- Joins a gripper's servo and finger links to the bar that carries them. Datum: middle of the bar's front end; x ahead, y to the right, z up.
- Fastening at x 0: M3 threads at y 0 and ±15, z 0, in a backing block 42 x 25 mm.
- Geared links turn at x 25, y ±13, plain links at x 45, y ±5. Their upper faces lie at z -27.4. The teeth need those 26 mm centres kept closely.
- Servo: shaft down on the y -13 pivot. Its horn's hub is 9 mm across, from z -24.9 to -21.4. Ear holes at x 20 and 30, y -27.65 and 21.85; ears' underside at z -12, top of the case at z 17.
- Three spare M3 threads, 8.5 mm apart, above the servo for class experiments.
- Worst load: 35 N down, 110 mm ahead.
- 100 a year.

Links below, a bar behind and threads above suggest a C: floor, rear wall and roof from one blank with two folds. I take 2 mm 5052, which folds at a 2 mm radius without cracking.

The wall bends most just under the backing block, where it is 62 mm wide. 35 × 110 = 3,850 N mm over 62 × 2² / 6 = 41 mm³ gives 94 MPa, about half the yield strength. Higher up it narrows to the 43 mm roof.

The gear centres don't depend on the servo's ears. The horn's hub turns in a drilled 9.1 mm hole in the floor, and the other geared link's clinch nut has its own drilled hole 26 mm away. The four holes for the servo's standoffs are 4.5 mm for M3, so the servo finds its place before they are tightened. The nose tapers to 35 mm round the plain links' pivots.

The part in FreeCAD (millimetres):

```python
"""Gripper frame. The origin lies midway between the geared links' pivots, on the floor's underside;
x runs rearward, y to the right, z up. The brief's datum is at (25, 0, 24) here."""

import FreeCAD as App
import Part
from FreeCAD import Vector

CLEAR = {2: 2.3, 2.9: 3.2, 3: 3.4, 3.9: 4.4, 4: 4.5, 5: 5.5}
FRAME_T, FRAME_BEND, FRAME_REAR, FRAME_H, FRAME_BAR_Z = 2, 2, 25, 51, 24
FRAME_NOSE, FRAME_NOSE_W, FRAME_W, FRAME_REAR_W, ROOF_W, ROOF_FRONT, ROOF_PITCH = -26, 35, 70, 66, 43, -4, 8.5
FRAME_FLARE, ROOF_R, CLINCH_HOLE = (9, 26), 2, 4.2
ADAPTER_SCREW = 15
SECTOR_MODULE = 2
SECTOR_TEETH = 13
PIVOT_Y = SECTOR_MODULE * SECTOR_TEETH / 2
INNER_PIVOT = (-20, -8)  # of a plain link from its geared one, on the side where y is positive
SERVO_L = 40.4
SERVO_AXIS = 10.1
SERVO_PITCH = (49.5, 10)
SERVO_MID = SERVO_AXIS - SERVO_L / 2
SERVO_HOLES = [(SERVO_MID + x * SERVO_PITCH[0] / 2, y * SERVO_PITCH[1] / 2) for x in (-1, 1) for y in (-1, 1)]
HORN_HUB = 9
HORN_PILOT, STANDOFF_HOLE = HORN_HUB + 0.1, 4.5  # the horn's hub sets the gears' centres, and the standoffs float until they are tight
STANDOFFS = [(-y, -PIVOT_Y - x) for x, y in SERVO_HOLES]
UP = Vector(0, 0, 1)
DOWN = Vector(0, 0, -1)
LEFT = Vector(-1, 0, 0)


def polygon(points):
    return Part.Face(Part.makePolygon(points + points[:1]))


def rounded_block(rear, z0, z1, radius):
    """A long block whose two rear edges along y are rounded."""
    box = Part.makeBox(200, 2 * FRAME_W, z1 - z0, Vector(rear - 200, -FRAME_W, z0))
    edges = [e for e in box.Edges
             if abs(e.CenterOfMass.x - rear) < 0.01 and abs(e.CenterOfMass.y) < 0.01]
    return box.makeFillet(radius, edges)


def frame_floor():
    """Outline of the gripper frame's floor, seen from above."""
    side = [(FRAME_NOSE, FRAME_NOSE_W / 2), (-8, FRAME_W / 2), (6, FRAME_W / 2), (10, FRAME_REAR_W / 2), (FRAME_REAR, FRAME_REAR_W / 2)]
    return polygon([Vector(x, -y, 0) for x, y in side] + [Vector(x, y, 0) for x, y in side[::-1]])


def frame_holes():
    """Holes in the frame's floor, rear wall and roof: diameter and place."""
    floor = ([(3.2, (INNER_PIVOT[0], s * (PIVOT_Y + INNER_PIVOT[1]))) for s in (-1, 1)] + [(STANDOFF_HOLE, p) for p in STANDOFFS]
             + [(HORN_PILOT, (0, -PIVOT_Y)), (CLINCH_HOLE, (0, PIVOT_Y))])
    wall = [(CLEAR[3], (k * ADAPTER_SCREW, FRAME_BAR_Z)) for k in (-1, 0, 1)]
    roof = [(CLINCH_HOLE, (ROOF_FRONT + 5, k * ROOF_PITCH)) for k in (-1, 0, 1)]  # spare M3 threads
    return floor, wall, roof


floor, wall, roof = frame_holes()
frame = rounded_block(FRAME_REAR, 0, FRAME_H, FRAME_BEND + FRAME_T)
frame = frame.cut(rounded_block(FRAME_REAR - FRAME_T, FRAME_T, FRAME_H - FRAME_T, FRAME_BEND))

outline = frame_floor().extrude(UP * FRAME_H)
corners = [e for e in outline.Edges
           if abs(e.CenterOfMass.z - FRAME_H / 2) < 0.01 and e.CenterOfMass.x < 7]
frame = frame.common(outline.makeFillet(4, corners))

# the wall narrows to the roof
side = [(FRAME_W / 2 + 1, -1), (FRAME_W / 2 + 1, FRAME_FLARE[0]), (FRAME_REAR_W / 2, FRAME_FLARE[0]), (ROOF_W / 2, FRAME_FLARE[1]), (ROOF_W / 2, FRAME_H + 1)]
narrowing = polygon([Vector(-50, y, z) for y, z in side] + [Vector(-50, -y, z) for y, z in side[::-1]])
frame = frame.common(narrowing.extrude(Vector(100, 0, 0)))

frame = frame.cut(Part.makeBox(ROOF_FRONT - FRAME_NOSE, 2 * FRAME_W, FRAME_H / 2, Vector(FRAME_NOSE, -FRAME_W, FRAME_H / 2)))
frame = frame.removeSplitter()
roof_corners = [e for e in frame.Edges
                if abs(e.CenterOfMass.x - ROOF_FRONT) < 0.01 and abs(e.CenterOfMass.z - (FRAME_H - FRAME_T / 2)) < 0.01]
frame = frame.makeFillet(ROOF_R, roof_corners)

holes = [Part.makeCylinder(d / 2, FRAME_T, Vector(x, y, 0), UP) for d, (x, y) in floor]
holes += [Part.makeCylinder(d / 2, FRAME_T, Vector(FRAME_REAR, y, z), LEFT) for d, (y, z) in wall]
holes += [Part.makeCylinder(d / 2, FRAME_T, Vector(x, y, FRAME_H), DOWN) for d, (x, y) in roof]

result = frame.cut(holes).removeSplitter()
Part.show(result)
```
